Body of a hand-held pipette. The thumb presses a plunger along its axis while a hook rests on the index finger. Heights are in mm from the foot.

- From below, an M18 x 1 spring cup reaches up to 8.5. An M2.5 set screw at 6.2 locks it. It passes on up to 40 N from the thumb.
- A nut 14 mm across, with a spigot 11 mm across and 3 mm long, seats upward at 31.
- From above, a counter 20 mm across stands at 34 and is read from the hook side between 50 and 65.
- Fingers work a wheel and a lock ring, both 20 mm across, between 65 and 102. A cap closes the top at 108.
- An ejector rod of 2.5 mm runs 13.8 mm behind the axis. Its button moves 7 mm and must stop at 78.5 under 35 N.
- The hook's upper skin is a separate welded cover.
- Steam at 121 °C, 70% ethanol, wet gloves. Keep it light.
- 5,000 a year.

Everything in the pipette hangs on this piece, so I divide it with one bulkhead, from 31 to 34 mm. The nut seats against its underside and the counter stands on top, so both take their height from the same 3 mm of plastic.

It is moulded in PP, which bears steam and ethanol and is light. The upper bore narrows from 21.6 mm at the top to 20.05 mm at the bulkhead, a draft of 0.6° that lets the long core out. The coupling thread is moulded; only the set screw's hole is drilled and tapped.

The ejector runs in a channel behind the bore. The channel steps in at 78.5 mm, and the button's stem lands there on about 14 mm², so 35 N gives under 3 MPa.

Two side windows, 13 mm wide and 35 mm high, let finger and thumb reach wheel and lock ring. Their upper edges also hold the cap's catches. Eight slanted grooves across the back give grip. They are only 0.45 mm deep, so they wipe clean.

The hook's cover has a plug, 12 by 3 mm, which is the shear joint of an ultrasonic weld. Such a joint needs 0.2 to 0.3 mm of overlap a side, so the pocket is 11.5 by 2.5 mm, 0.25 mm a side tighter than the plug. At only 0.03 mm, moulding scatter could swallow the overlap and the cover would not weld reliably.

The pocket's top 1 mm is opened to 12.1 by 3.1 mm to guide the plug in. The weld below is 1.9 mm deep and displaces about 13 mm³ of plastic, for which the 0.6 mm under the plug has room for 16 mm³. A guide of 0.5 mm would leave 16 mm³ to displace, and the cover might not close.

The model, in CadQuery:

```python
"""Handle."""

from math import cos, radians, sin, tan
import cadquery as cq

DRAFT = 0.6
SLOPE = tan(radians(DRAFT))
VESTIGE = 0.5  # the most that a trimmed gate stands proud
EJECT_TRAVEL = 7
TOP = 108
EJECT_SHOULDER = 89.5
GRIP_ROWS = [(-6, 17.8, 12.8, 12), (30, 20.2, 12.8, 12.4), (66, 22.2, 12.9, 12.8), (90, 22.4, 12.9, 12.9), (TOP + 1, 22, 12.9, 12.9)]  # height, back, front, half width
HOOK_ROWS = [(3, 101.5, 0, 14, 24.6), (11.5, 102.3, 0, 11.6, 23), (17, 104, 5, 7, 21), (23, 103, 22, 5.2, 19),
             (27.7, 99.3, 58, 4.2, 17), (29.2, 95, 88, 3.6, 14), (29, 92.7, 103, 2.2, 8)]  # x, height, lean, thickness, width
SEAM = [(-3, 106.6), (1, 105.7), (7, 104.9), (14, 105.2), (21, 104.8)]
PLUG_X, PLUG_END = 14.3, 102.3
GUIDE_END, GUIDE_PLAY, WELD = 104.2, 0.05, 0.25  # the pocket's mouth guides the plug in; play and weld overlap are a side
GROOVES, GROOVE_0, GROOVE_PITCH, SLANT = 8, 5.5, 8.4, 12
WINDOW, WINDOW_TOP, WINDOW_W = 68, 103, 13
BORE_D = 21.6
COUPLING_D = 18
BULKHEAD = 31
NUT_TOP = 34
SEAT = 8.5
CUP_SCREW = 6.2
CUP_SCREW_D = 2.5
THREAD_CLEAR = COUPLING_D / 2 - 0.6  # what lies behind an inside thread stays within its crests
NUT_SPIGOT = 11
COUNTER = 50
LENS_W = 10
LENS_H = 15.3
EJECTOR_D = 2.5
EJECTOR_X = -13.8
STEM_END = 85.5


def turned(*points):
    """A body of revolution about z from (radius, height) corners."""
    return cq.Workplane("XZ").polyline(points).close().revolve(360, (0, 0, 0), (0, 1, 0))


def peg(d, z0, z1):
    """A drafted round, d across at z0 and narrowing toward z1."""
    return turned((0, z0), (d / 2, z0), (d / 2 - SLOPE * abs(z1 - z0), z1), (0, z1))


def oval(z, back, front, half, n=2.0):
    """A smooth section at height z, from x = -back to x = front; n is 2 for an ellipse and more for a fuller one."""
    points = []
    for k in range(24):
        c, s = cos(radians(15 * k + 37.5)), sin(radians(15 * k + 37.5))
        r = (abs(c) ** n + abs(s) ** n) ** (-1 / n)
        points.append(cq.Vector((front if c > 0 else back) * r * c, half * r * s, z))
    return cq.Wire.assembleEdges([cq.Edge.makeSpline(points, periodic=True, parameters=list(range(25)))])


def lofted(sections, ruled=False):
    return cq.Workplane(obj=cq.Solid.makeLoft(sections, ruled))


def dee(z, back, end, half):
    """A section on the ejector side: flat at x = -back, round at x = -end."""
    return (
        cq.Workplane("XY", origin=(0, 0, z))
        .moveTo(half - end, -half)
        .lineTo(-back, -half)
        .lineTo(-back, half)
        .lineTo(half - end, half)
        .threePointArc((-end, 0), (half - end, -half))
        .close()
        .val()
    )


def grip(inset=0.0):
    return lofted([oval(z, back - inset, front - inset, half - inset) for z, back, front, half in GRIP_ROWS])


def handle_form():
    """The outside of the handle with its finger hook."""
    hook = lofted([
        oval(0, t / 2, t / 2, w / 2, 3).moved(cq.Location(cq.Vector(x, 0, z), cq.Vector(0, 1, 0), 90 + lean))
        for x, z, lean, t, w in HOOK_ROWS
    ])
    above = cq.Workplane("XY", origin=(0, 0, TOP)).box(100, 100, 30, centered=(True, True, False))
    return grip().union(hook).cut(above)


def above_seam():
    return (
        cq.Workplane("XZ")
        .spline(SEAM)
        .lineTo(SEAM[-1][0], TOP + 30)
        .lineTo(SEAM[0][0], TOP + 30)
        .close()
        .extrude(60, both=True)
    )


def below_foot():
    return (
        cq.Workplane("XZ")
        .polyline([(60, 0), (-3, 0), (-22, -5.5), (-60, -5.5), (-60, -40), (60, -40)])
        .close()
        .extrude(60, both=True)
    )


def bore_r(z):
    return BORE_D / 2 - SLOPE * (TOP - z)


def plug_room(end, play):
    """Room for the hook cover's plug, 12 by 3 mm, from height end upward, with play a side."""
    return (
        cq.Workplane("XY", origin=(PLUG_X, 0, end))
        .slot2D(12 + 2 * play, 3 + 2 * play, 90)
        .extrude(PLUG_END + 3.5 - end)
    )


def button_relief():
    height = TOP + 30 - EJECT_SHOULDER
    outline = (
        cq.Workplane("XY", origin=(0, 0, EJECT_SHOULDER))
        .polyline([(-9.6, -6), (-9.6, 6), (-7, 15), (-40, 15), (-40, -15), (-7, -15)])
        .close()
        .val()
    )
    top = outline.offset2D(height * SLOPE, "intersection")[0].moved(cq.Location(cq.Vector(0, 0, height)))
    front = cq.selectors.BoxSelector((-10, -20, EJECT_SHOULDER - 0.1), (-5, 20, EJECT_SHOULDER + 0.1))
    return lofted([outline, top], True).edges(front).fillet(3.5)


def upper_room():
    """The bore, the ejector's channel with the ledge that stops its button, and the relief for the button's head."""
    ledge = STEM_END - EJECT_TRAVEL
    return (
        lofted([dee(0.5, 3, 16.3, 6.1), dee(ledge, 3, 19, 6.95)], True)
        .cut(turned((0, 0), (10.6, 0), (bore_r(NUT_TOP) + 0.05, NUT_TOP), (0, NUT_TOP)))
        .union(lofted([dee(ledge, 3, 20.5, 7), dee(TOP + 30, 3, 21.1, 7.6)], True))
        .union(turned((0, NUT_TOP), (bore_r(NUT_TOP), NUT_TOP), (bore_r(TOP + 30), TOP + 30), (0, TOP + 30)))
        .union(button_relief())
    )


def lower_room():
    """Coupling thread and the seat of the volume nut."""
    r = COUPLING_D / 2
    return turned((0, -8), (11.2, -8), (11.1, 0), (r, 0), (r, SEAT + 1), (THREAD_CLEAR, SEAT + 1), (THREAD_CLEAR - 0.2, BULKHEAD),
                  (NUT_SPIGOT / 2 - 0.04, BULKHEAD), (NUT_SPIGOT / 2 - 0.04, NUT_TOP), (0, NUT_TOP))


def lens_opening():
    return cq.Workplane("XY", origin=(8, 0, COUNTER)).box(6, LENS_W, LENS_H, centered=(False, True, False))


def handle_moulding():
    groove = cq.Workplane("XY").box(30, 40, 1).translate((-16, 0, 0)).rotate((0, 0, 0), (0, 1, 0), -SLANT)
    grooves = cq.Workplane("XY")
    for k in range(GROOVES):
        grooves = grooves.add(groove.translate((0, 0, GROOVE_0 + k * GROOVE_PITCH)))
    grooves = grooves.combine().cut(grip(0.45))

    outline = (
        cq.Sketch()
        .rect(WINDOW_W, WINDOW_TOP - WINDOW)
        .vertices("<Y")
        .fillet(WINDOW_W / 2 - 1)
        .reset()
        .vertices(">Y")
        .fillet(1.5)
        .reset()
    )
    window = (
        cq.Workplane("XZ", origin=(1, -5, (WINDOW + WINDOW_TOP) / 2))
        .placeSketch(outline)
        .extrude(10, taper=-1)
        .mirror("XZ", (0, 0, 0), union=True)
    )

    handle = handle_form()
    pocket = plug_room(PLUG_END - VESTIGE - 0.1, -WELD)  # deeper than the plug, to take its gate and the melt
    mouth = plug_room(GUIDE_END, GUIDE_PLAY)
    for cut in (below_foot(), above_seam(), grooves, upper_room(), lower_room(), window, lens_opening(), pocket, mouth):
        handle = handle.cut(cut)
    return handle.cut(peg(EJECTOR_D + 0.35, -5, 1).translate((EJECTOR_X, 0, 0)))


def make_handle():
    # tapped for the spring cup's set screw
    screw_hole = cq.Workplane("YZ").center(0, CUP_SCREW).circle(CUP_SCREW_D / 2).extrude(15)
    return handle_moulding().cut(screw_hole)


result = make_handle()
```
